A light ring runs round a delivery robot, and this piece, one for each half of the circle and 4,000 a year, holds a self-adhesive LED strip, 10 mm wide and centred at z = 238, behind a translucent cover. Heights count from the floor and radii from the robot's axis: the deck's top is at z = 220 with M4 threads at radius 212, at −70, 0 and 70 degrees from the middle of each half, and the same screws hold the cover, whose ears rest on this piece at z = 248.5. The cover's inner face lies at radius 239.5 at the bottom and 236.8 at the top, bumper hooks slide over the deck beyond radius 219 up to z = 223.5, and the strip's lead comes in where the halves meet.

The strip needs a smooth round wall, even light and a firm stack under the cover's screws. White ABS, injection moulded, gives all three in one piece and throws stray light back outward.

The wall has a radius of 227 mm, which leaves about 9 mm between strip and cover for the light points to blend. A flange at its foot runs out to 238.5 mm, 0.7 to 1 mm short of the leaning cover, and shuts off light downward. It starts at z = 224.5, above the bumper's hooks.

Three ears at the top lead in to 9 mm bosses that stand on the deck. The screws press cover, boss and deck together there, and the wall carries none of that force. Walls are 2.5 mm thick, with 0.6 degrees of draft on wall and bosses. The arc stops 1 degree short at each end, so an 8 mm gap at each joint lets the lead in.

The part in OpenSCAD (millimetres):

```openscad
// Ring carrier. Half the white trough that carries the LED strip behind the diffuser.

$fn = 96;
eps = 0.01;

THIN = 3;  // the cover's ears
DRAFT = 0.6;
RING_Z0 = 224.5;
RING_Z1 = 251.5;
RING_R0 = 243;
PLATE = 3.04;
CLEAR_4 = 4.5;
DECK_Z = 217;
DECK_TOP = DECK_Z + PLATE;
RING_SCREW_R = 212;
RING_EARS = [-70, 0, 70];
CARRIER_R = 227;
CARRIER_T = 2.5;
CARRIER_LIP_R = RING_R0 - 4.5;

top = RING_Z1 - THIN;
inner = CARRIER_R - CARRIER_T;
lean = (top - RING_Z0 - CARRIER_T) * tan(DRAFT);

// Places children at a radius and at bearings.
module around(r, bearings) {
    for (a = bearings)
        rotate(a) translate([0, -r, 0]) children();
}

// Boss or cored hole: d across at z0, widening toward z1.
module drafted(d, z0, z1) {
    h = abs(z1 - z0);
    wide = d / 2 + h * tan(DRAFT);
    translate([0, 0, min(z0, z1)])
        cylinder(h = h, r1 = z1 > z0 ? d / 2 : wide, r2 = z1 > z0 ? wide : d / 2);
}

// Revolves a half section (radius, height) from one bearing to another.
module arc(first, last) {
    rotate(first - 90)
        rotate_extrude(angle = last - first, $fn = 720) children();
}

difference() {
    union() {
        arc(-89, 89)
            polygon([
                [inner, RING_Z0],
                [CARRIER_LIP_R, RING_Z0],
                [CARRIER_LIP_R, RING_Z0 + CARRIER_T],
                [CARRIER_R, RING_Z0 + CARRIER_T],
                [CARRIER_R - lean, top],
                [inner - 0.3, top]
            ]);
        around(RING_SCREW_R + 3.5, RING_EARS)
            translate([0, 0, top - CARRIER_T])
                linear_extrude(CARRIER_T)
                    offset(r = 1) square([13 - 2, 21 - 2], center = true);
        around(RING_SCREW_R, RING_EARS)
            drafted(9, DECK_TOP, top - 1);
    }
    around(RING_SCREW_R, RING_EARS)
        drafted(CLEAR_4, top + eps, DECK_TOP - eps);
}
```
